On top of a robot's base, this rear half-ring supports a 2 mm infrared-clear band and aims two M16 infrared sensors at the floor to warn of a platform edge. Taking the floor and the mast's centreline as datum, it is bonded to the base at z 420 and to the front half-ring at y 40, a 156 mm wide panel sloping 48 degrees crosses the joint at y 209, up to z 447, the band begins at z 458, the sensors look out through 24 mm ports in the band at x ±97, y 133, z 480, pointing down 33 degrees and about 29 degrees out from straight astern, and the band's M4 screws are at x ±73, y 141, z 490. A lidar sweeps at z 514 and must see over everything, the sensors' heads are 20 mm across, each stands in a bonded matt black liner, 21.8 mm outside with a 0.8 mm wall, that keeps the sensor's own light from coming back to it off the walls around it instead of the floor, stray light must not reach them from inside, and 12 are needed a year.

Two sensors at compound angles, two screw posts and a curved wall in one piece suit printing, here in PETG with a 3 mm wall. Moulding or machining would need several set-ups or tools for 12 pieces.

Each sensor sits on a 5 mm wall square to its beam, 18 mm behind the port. A hood of 22 mm bore and 28 mm outside joins that seat to the port and closes it off from the light inside. The hoods end near z 504, under the lidar's sweep.

A lip rises 7 mm inside the band and stands 0.6 mm clear of it, which locates the pane without straining it. The posts are 12 mm wide and 9 mm deep, to take the M4 inserts. A flat at the rear carries the upper edge of the sloping panel.

The model, in CadQuery:

```python
"""Base collar rear."""

import math
import cadquery as cq

Z = cq.Vector(0, 0, 1)
SIDES = (1, -1)  # left, right
FAR = 900  # beyond any shell
WALL, BOND, GAP = 3, 0.1, 0.3  # shell wall, glue line, play of printed pieces
BASE_ROWS = [
    (30, 187, -182, 550, 2.6, 4.4, 20), (75, 190, -204, 556, 2.4, 4.6, 20), (130, 190, -223, 558, 2.3, 4.6, 20),
    (205, 189, -231, 542, 2.4, 4.3, 20), (255, 187, -231, 504, 2.4, 3.7, 20), (290, 184, -228, 452, 2.4, 3.2, 20),
    (315, 181, -225, 385, 2.4, 2.8, 18), (335, 178, -222, 310, 2.4, 2.6, 15), (360, 174, -218, 258, 2.4, 2.6, 10),
    (410, 164, -209, 200, 2.5, 2.6, 5), (458, 154, -199, 153, 2.5, 2.8, 0)]
TORSO_ROWS = [(534, 146, -185, 143, 2.5, 2.8, 0)]
SKIRT_Z = BASE_ROWS[0][0]
BAND_Z = BASE_ROWS[-1][0]
SHIN_Z = TORSO_ROWS[0][0]
AXLE_Y = 40
ARCH_Z, ARCH_R, ARCH_X, ARCH_BLEND = 114, 160, 197, 75  # spring line, radius, face, reach of the swelling
NOSE_SEAM = AXLE_Y
COLLAR_Z = 420
FLANGE_T, FLANGE_W, LIP_H = 4, 16, 7
PANEL_AT = (0, 229, 398)
PANEL_TILT = 48
PANEL_W = 156
PANEL_L = 132
BARREL, SEAT_T = 16, 5  # M16 x 1 barrel of the panel-mounted sensors, and the wall at their seats
WINDOW_T, WINDOW_SCREW_Z, WINDOW_STEP, WINDOW_POST = 2, 490, 3, (12, 9)  # the screws are so many points round from the back
EDGE_STEP = 4
EDGE_Z = 480
EDGE_DIP = 33
EDGE_SET = 18
EDGE_HOOD = (22, 28)


def rounded_prism(plane, w, l, radius, start, end):
    outline = cq.Sketch().rect(w, l).vertices().fillet(radius)
    return cq.Workplane(plane).workplane(offset=start).placeSketch(outline).extrude(end - start)


def rod(plane, d, start, end):
    return cq.Workplane(plane).workplane(offset=start).circle(d / 2).extrude(end - start)


def oval(half, front, back, n_front=2.0, n_back=2.0, mid=0, count=8):
    """Points round a section, from the middle of its back. n: 2 is an ellipse, 4 nearly square."""
    points = []
    for k in range(4 * count):
        a = math.pi / 2 * (1 + k / count)
        c, s = math.cos(a), math.sin(a)
        n, reach = (n_back, back - mid) if s > 0 else (n_front, mid - front)
        r = (abs(c) ** n + abs(s) ** n) ** (-1 / n)
        points.append(cq.Vector(half * r * c, mid + reach * r * s, 0))
    return points


def blend(rows, z):
    """The sizes at any height, on curves that pass through the rows and never overshoot them."""
    k = min(max(sum(r[0] <= z for r in rows) - 1, 0), len(rows) - 2)
    h = rows[k + 1][0] - rows[k][0]
    t, sizes = (z - rows[k][0]) / h, []
    for i in range(1, len(rows[0])):
        rates = [(rows[j + 1][i] - rows[j][i]) / (rows[j + 1][0] - rows[j][0]) for j in (max(k - 1, 0), k, min(k + 1, len(rows) - 2))]
        p, q = (2 * a * b / (a + b) if a * b > 0 else 0 for a, b in zip(rates, rates[1:]))
        sizes.append((1 + 2 * t) * (1 - t) ** 2 * rows[k][i] + t * (1 - t) ** 2 * h * p + t * t * (3 - 2 * t) * rows[k + 1][i] + t * t * (t - 1) * h * q)
    return sizes


def base_section(z):
    """The bell and its tail, which swell out to the wheel arches."""
    points = []
    for p in oval(*blend(BASE_ROWS, z), count=16):
        t = min(max(1 - (math.hypot(p.y - AXLE_Y, max(z - ARCH_Z, 0)) - ARCH_R + 8) / ARCH_BLEND, 0), 1)
        points.append(cq.Vector(p.x + (math.copysign(ARCH_X - 2, p.x) - p.x) * t * t * (3 - 2 * t), p.y, 0))
    return points


def band_section(z):
    t = (z - BAND_Z) / (SHIN_Z - BAND_Z)
    return oval(*(a + (b - a) * t for a, b in zip(BASE_ROWS[-1][1:], TORSO_ROWS[0][1:])), count=10)


def contour(section, z, grow=0):
    """The outline at a height, of the surface that lies so far outside the skin."""
    here, low, high = section(z), section(z - 2), section(z + 2)
    points = []
    for k, p in enumerate(here):
        out = (here[(k + 1) % len(here)] - here[k - 1]).cross(Z).normalized()
        points.append(p + out * (grow * math.hypot(1, (high[k] - low[k]).dot(out) / 4)) + Z * z)
    edge = cq.Edge.makeSpline(points, periodic=True, parameters=list(range(len(points) + 1)))
    return cq.Wire.assembleEdges([edge])


def skin(section, z0, z1, count, grow=0):
    """A smooth solid between two heights; its sections crowd where the surface lies flat."""
    fine = [z0 + (z1 - z0) * k / 200 for k in range(201)]
    outlines = [section(z) for z in fine]
    run = [0]
    for a, b in zip(outlines, outlines[1:]):
        run.append(run[-1] + math.hypot(fine[1] - z0, 0.5 * max((q - p).Length for p, q in zip(a[::4], b[::4]))))
    levels = [fine[min(sum(r <= run[-1] * k / count + 1e-9 for r in run) - 1, 200)] for k in range(count + 1)]
    return cq.Workplane(obj=cq.Solid.makeLoft([contour(section, z, grow) for z in levels]))


def slab(section, z0, z1, grow):
    return cq.Solid.extrudeLinear(contour(section, z0, grow), [], Z * (z1 - z0))


def layer(z0, z1):
    return cq.Workplane("XY", origin=(0, 0, z0)).rect(2 * FAR, 2 * FAR).extrude(z1 - z0)


def seat_on(section, z, k):
    """A plane parallel to the skin, at the k-th point round a section from the middle of its back."""
    low, here, high = (section(z + step) for step in (-5, 0, 5))
    along = here[k + 1] - here[k - 1]
    return cq.Plane(here[k] + Z * z, along, along.cross(high[k] - low[k] + Z * 10))


def edge_seat(port):
    """The plane that an edge sensor sits on, behind its port."""
    dip = math.radians(EDGE_DIP)
    beam = port.xDir.cross(Z) * math.cos(dip) - Z * math.sin(dip)
    return cq.Plane(port.origin - beam * EDGE_SET, port.xDir, beam)


def leaning(point, degrees):
    """A plane that faces up and to the rear; its y runs up the slope."""
    return cq.Plane(point, (-1, 0, 0), (0, math.sin(math.radians(degrees)), math.cos(math.radians(degrees))))


PANEL = leaning(PANEL_AT, PANEL_TILT)
EDGE_PORTS = [seat_on(band_section, EDGE_Z, s * EDGE_STEP) for s in SIDES]
WINDOW_SEATS = [seat_on(band_section, WINDOW_SCREW_Z, s * WINDOW_STEP) for s in SIDES]


def base_skin(grow=0):
    return skin(base_section, SKIRT_Z - 4, BAND_Z + 4, 32, grow)


def window_lip(z0, z1):
    """A lip that stands inside the lidar window."""
    outside, inside = (contour(band_section, z1, -WINDOW_T - 0.6 - wall) for wall in (0, WALL))
    return cq.Solid.extrudeLinear(outside, [inside], Z * (z0 - z1))


def band_skin(grow, z0, z1):
    return cq.Solid.makeLoft([contour(band_section, z, grow) for z in (z0, z1)])


# the room inside the shell, less the flanges and the panel's seat
room = base_skin(-WALL)
for z0, z1 in ((COLLAR_Z - FLANGE_T, COLLAR_Z + FLANGE_T), (BAND_Z - FLANGE_T, BAND_Z + 1)):
    room = room.cut(layer(z0, z1).cut(slab(base_section, z0 - 1, z1 + 1, -FLANGE_W)))
room = room.cut(rounded_prism(PANEL, PANEL_W + 2 * WALL, PANEL_L + 2 * WALL, 18, -9, 60))

shell = (
    base_skin()
    .intersect(layer(SKIRT_Z, BAND_Z))
    .union(rounded_prism(PANEL, PANEL_W, PANEL_L, 16, -30, 0))  # flat seat
    .cut(rounded_prism(PANEL, PANEL_W, PANEL_L, 16, 0, 30))
    .cut(room)
)

y0 = NOSE_SEAM
y1 = FAR

(wide, deep), behind = WINDOW_POST, -WINDOW_T - BOND

hoods = cq.Workplane()
for port in EDGE_PORTS:
    hoods = hoods.add(
        rod(edge_seat(port), EDGE_HOOD[1], -SEAT_T, 2 * EDGE_SET)
        .union(
            cq.Workplane(cq.Plane(port.origin, port.xDir, Z))
            .rect(EDGE_HOOD[0] - 4, EDGE_HOOD[1])
            .extrude(BAND_Z - 2 - EDGE_Z)
        )
        .intersect(band_skin(-WINDOW_T - GAP, BAND_Z - FLANGE_T, SHIN_Z))
    )

collar = (
    shell.intersect(layer(COLLAR_Z, FAR))
    .union(window_lip(BAND_Z - 1, BAND_Z + LIP_H))
    .intersect(cq.Workplane(origin=(-FAR, y0, 0)).box(2 * FAR, y1 - y0, FAR, centered=False))
)
for hood in hoods.vals():
    collar = collar.union(cq.Workplane(obj=hood))
for seat in map(edge_seat, EDGE_PORTS):
    collar = collar.cut(rod(seat, EDGE_HOOD[0], 0, EDGE_SET + 8))
    collar = collar.cut(rod(seat, BARREL + 0.4, -SEAT_T, 0))
for seat in WINDOW_SEATS:  # posts for the window's screws
    root = BAND_Z - 2 - WINDOW_SCREW_Z
    post = (
        cq.Workplane(seat)
        .workplane(offset=behind - deep)
        .moveTo(-wide / 2, root)
        .lineTo(wide / 2, root)
        .lineTo(wide / 2, 0)
        .threePointArc((0, wide / 2), (-wide / 2, 0))
        .close()
        .extrude(deep)
    )
    collar = collar.union(post).cut(rod(seat, 5, behind - deep, behind))

result = collar
```
